- The work surface of a benchtop dispensing robot: users screw their fixtures to it.
- Fixtures: M4 screws from above on a four-by-four grid centred on the plate, 120 x 110 mm over the outer holes. Work measures up to 150 x 130 mm.
- Support plate below: 170 x 152 mm, with nine M3 threads at x 0 and ±75, y 0 and ±68.5 mm from centre. Use M3 x 8 screws, entering about 3.4 mm.
- Two 3 mm dowels stand 4 mm out of the support plate at x ±40, y 0. The part must return to the same place after removal.
- Users must be able to level it from above.
- Needle: its tip works down to 10.5 mm above the support plate, and its stop is 1 mm lower.
- Load: 50 N, moving at 500 mm/s.
- Adhesive, grease and wiping with solvent.
- 300 a year.

The needle sets the thickness. An 8 mm plate leaves it 2.5 mm at the end of its working stroke and 1.5 mm at its stop. It also gives the sixteen M4 holes 6.6 mm of thread, more than one and a half diameters, for screws that users change often.

The outline matches the support plate, 170 x 152 mm, so there is no step to catch adhesive. The nine M3 heads sink 3.4 mm and leave the top clear for fixtures.

Beside each of these screws, 7 mm away, is a threaded M3 hole right through. A levelling screw in it pushes against the support plate while its neighbour pulls.

The dowel holes are reamed from below with 0.02 mm of play and stop short of the top, so no adhesive runs into them.

I mill it from 6061 on a vacuum plate: underside skimmed and reamed first, then the top skimmed, profiled, drilled and tapped. Skimming both faces serves flatness. Anodising hardens the surface for wiping. The dowel holes are plugged for it: a coat of 10 µm would narrow them by up to 0.01 mm, half their play, and a thicker one could jam the plate on its dowels.

The model, in FreeCAD:

```python
"""Fixture plate."""

import FreeCAD as App
import Part
from FreeCAD import Vector

PITCH = {3: 0.5, 4: 0.7, 5: 0.8, 6: 1}  # ISO 261 coarse threads
CLEAR = {3: 3.4, 4: 4.5, 5: 5.5, 6: 6.6}  # ISO 273 medium
SINK_D = {3: 6.5, 4: 7.5, 5: 9.5}  # counterbores for ISO 4762 heads
SINK = {3: 3.4, 4: 4.4, 5: 5.4}
LEAD_IN = 0.5
SLIP = 0.02
UP = Vector(0, 0, 1)
DOWN = Vector(0, 0, -1)
TABLE_W = 170
TABLE_D = 152
TABLE_R = 1
FIXTURE_T = 8
SUB_T = 4
TABLE_GRID = [(x * 40, y * 110 / 3) for x in (-1.5, -0.5, 0.5, 1.5) for y in (-1.5, -0.5, 0.5, 1.5)]
TABLE_SCREWS = [(x, y) for x in (-75, 0, 75) for y in (-68.5, 0, 68.5)]
TABLE_DOWELS = [(-40, 0), (40, 0)]
TABLE_JACKS = [(x, y + (7 if y < 0 else -7)) for x, y in TABLE_SCREWS]  # tapped for levelling screws


def level(points, z):
    return [Vector(x, y, z) for x, y in points]


def holes(part, points, way, d, depth):
    return part.cut([Part.makeCylinder(d / 2, depth, p, way) for p in points])


def tapped_short(part, points, way, m, thickness):
    """Drilled through, and threaded to two pitches short of the far face."""
    part = holes(part, points, way, m, thickness - 2 * PITCH[m])
    return holes(part, points, way, m - PITCH[m], thickness)


def lead_in(part, points, way, d, size=LEAD_IN):
    """Chamfers at the mouths of bores."""
    return part.cut([Part.makeCone(d / 2 + size, d / 2, size, p, way) for p in points])


def reamed(part, points, way, d, depth):
    """Blind dowel holes, drilled a little deeper."""
    part = holes(part, points, way, d, depth)
    part = holes(part, points, way, round(d - 0.2, 1), depth + 1.5)
    return lead_in(part, points, way, d)


def counterbored(part, points, way, m, depth):
    part = holes(part, points, way, CLEAR[m], depth)
    return holes(part, points, way, SINK_D[m], SINK[m])


plate = Part.makeBox(TABLE_W, TABLE_D, FIXTURE_T, Vector(-TABLE_W / 2, -TABLE_D / 2, 0))
plate = plate.makeFillet(TABLE_R, [e for e in plate.Edges if e.BoundBox.ZLength > FIXTURE_T / 2])
plate = tapped_short(plate, level(TABLE_GRID, FIXTURE_T), DOWN, 4, FIXTURE_T)
plate = holes(plate, level(TABLE_JACKS, 0), UP, 3, FIXTURE_T)
plate = reamed(plate, level(TABLE_DOWELS, 0), UP, 3 + SLIP, SUB_T + 0.5)
plate = counterbored(plate, level(TABLE_SCREWS, FIXTURE_T), DOWN, 3, FIXTURE_T)

result = plate.removeSplitter()
Part.show(result)
```
